A relocatable robot platform is set down by a carrier, and this part on the floor plate fixes its position. Heights count from the plate's top. The plate offers a 25 mm bore, 6.5 mm deep, with an M16 thread below it. A clamp module descends over the part: its mouth is 54 mm wide at the plate and narrows to a 40 mm locating land at 7 to 10 mm; above that it has 42 mm of width, up to 44 mm high. Its hardened slides close to 34 mm diameter between 14 and 22 mm and hold with up to 75 kN upward. The module may arrive 12 mm aside and must end within 0.05 mm, among chips and coolant, for years of moves. We need 50 a year.

The part has to catch, centre and hold, and hardened steel rubs on it each time. I turn it from 16MnCr5, case-harden it and grind the fits.

A 39.96 mm band up to 14 mm high meets the module's land with 0.04 mm of play. The 34 mm groove above takes the slides. The head over the groove is only 39.6 mm, so it can't jam before the band locates. From 26 mm up it tapers to a 29 mm tip at 40 mm, which catches a mouth 12.5 mm aside.

A 24.96 mm spigot, 6 mm long, centres the stud in the plate. One M16 screw of grade 10.9 holds it, with its head sunk in a 26 mm counterbore whose floor is at 22 mm. The thinnest ring that takes the pull lies there, between 26 and 34 mm diameter: 75,000 N / 377 mm² = 199 MPa, which the steel's core carries. The screw bears more, 75,000 N / 157 mm² = 478 MPa, and its preload must stay above the pull or the stud can lift. Grade 8.8 reaches only about 80 kN, which leaves no room for the wrench's scatter; grade 10.9 is tightened to about 115 kN.

The wall at the tip is only 1.5 mm thick. It takes none of the pull, but it meets the module first, and a case 0.8 mm deep from both sides would harden it right through, so that it could chip. I therefore mask the counterbore and the tip's end face before carburising.

The part in CadQuery (millimetres):

```python
"""Centring stud."""

import cadquery as cq

CLEARANCE = {3: 3.4, 4: 4.5, 5: 5.5, 6: 6.6, 8: 9, 10: 11, 12: 13.5, 16: 17.5}
COUNTERBORE = {3: 6.5, 4: 8, 5: 10, 6: 11, 8: 15, 10: 18, 12: 20, 16: 26}
PLAY = 0.04

STUD_D, STUD_H, STUD_SPIGOT, STUD_FLOAT = 40, 40, (25, 6), 0.4
STUD_GROOVE, STUD_SEAT = (34, 14, 22), 22  # for the clamp's slides: diameter, from, to; where the screw's head bears
STUD_TAPER, STUD_TIP = 14, 29  # with the module's mouth, it catches a platform that comes down 12 aside


def stud_profile(play):
    """One stud centres the platform, one keeps it from turning, and two only pull it down; they differ in the band under the groove."""
    band, head, spigot = (STUD_D - play) / 2, (STUD_D - STUD_FLOAT) / 2, (STUD_SPIGOT[0] - PLAY) / 2
    (waist, low, high), foot = STUD_GROOVE, -STUD_SPIGOT[1]
    return [
        (CLEARANCE[16] / 2, foot),
        (spigot - 0.5, foot),
        (spigot, foot + 0.5),
        (spigot, 0),
        (band, 0),
        (band, low),
        (waist / 2, low),
        (waist / 2, high),
        (head, high),
        (head, STUD_H - STUD_TAPER),
        (STUD_TIP / 2, STUD_H),
        (COUNTERBORE[16] / 2, STUD_H),
        (COUNTERBORE[16] / 2, STUD_SEAT),
        (CLEARANCE[16] / 2, STUD_SEAT),
    ]


profile = stud_profile(PLAY)

result = cq.Workplane("XZ").polyline(profile).close().revolve(360, (0, 0), (0, 1))
```
